Needed: the fixed bearing housing on which a van's handbrake lever swings through 40°. 120,000 a year.

Datum: the pivot axis, with z = 0 midway between the lever's two cheeks.

- The cheeks' inner faces stand at z = ±9.525 and must swing freely.
- A 9.97 mm pin, fixed in the cheeks, runs in two bought flanged bushes: 12 mm outside, 8 mm long under an 18 mm flange 1 mm thick.
- The housing is carried by a weldable steel web from z = 2.38 to 5.80, with an 18.1 mm hole.
- It also centres a toothed sector with the same hole, from z = -2.38 to 2.38, which is fitted from the -z side after the web has been zinc plated.
- Load: 1,900 N across the axis, plus 39 Nm that tries to tilt the pin.

The tilting moment sets the length. I fill the fork: 16.85 mm of hub plus two 1 mm flanges leaves a nominal 0.1 mm at each cheek; a fork 0.3 mm narrow rubs lightly on the flanges' lining. The bushes' centres are then 8.85 mm apart, so 39 Nm puts 4.4 kN on each. With half of the 1,900 N, the worse one carries 5.4 kN, or 67 MPa on 10 x 8 mm of lining.

The body is 18 mm, with a 3 mm wall round the 12 mm bore. It passes through web and sector and centres both. A 24 mm collar, 2.6 mm thick, seats on the web's outer face and gives the weld an edge to run along. The other end stays plain, so the sector slides on.

C10C is soft enough to cold head and low enough in carbon to weld. The bore is reamed after welding, since heat would distort it, and plugged in the zinc bath so that the bushes keep their fit. Chamfers of 1 mm lead them in.

The part in FreeCAD (millimetres):

```python
"""Pivot hub. z = 0 midway between the cheeks. Its collar is welded to the web, and the sector sits on its body."""

import FreeCAD as App
import Part
from FreeCAD import Vector

PLATE = 3.42
TUBE_D = 19.05
GAP = TUBE_D / 2  # from the middle to each cheek
BUSH_D = 12
BUSH_WALL = 1
HUB_D, HUB_COLLAR, HUB_HALF = 18, 24, GAP - BUSH_WALL - 0.1  # it spans the fork, and takes the twist of the cable's pull
SECTOR_T = 4.76

bore, body, seat = BUSH_D / 2, HUB_D / 2, SECTOR_T / 2 + PLATE
side = [(bore, BUSH_WALL - HUB_HALF), (bore + BUSH_WALL, -HUB_HALF), (body, -HUB_HALF), (body, seat), (HUB_COLLAR / 2, seat),
        (HUB_COLLAR / 2, HUB_HALF), (bore + BUSH_WALL, HUB_HALF), (bore, HUB_HALF - BUSH_WALL)]

profile = Part.Face(Part.makePolygon([Vector(x, 0, z) for x, z in side + side[:1]]))
hub = profile.revolve(Vector(0, 0, 0), Vector(0, 0, 1), 360)

# the outer rims of the two end faces
rims = [
    e for e in hub.Edges
    if isinstance(e.Curve, Part.Circle)
    and abs(abs(e.Curve.Center.z) - HUB_HALF) < 1e-6
    and e.Curve.Radius > bore + BUSH_WALL + 1e-6
]
result = hub.makeFillet(0.5, rims)
Part.show(result)
```
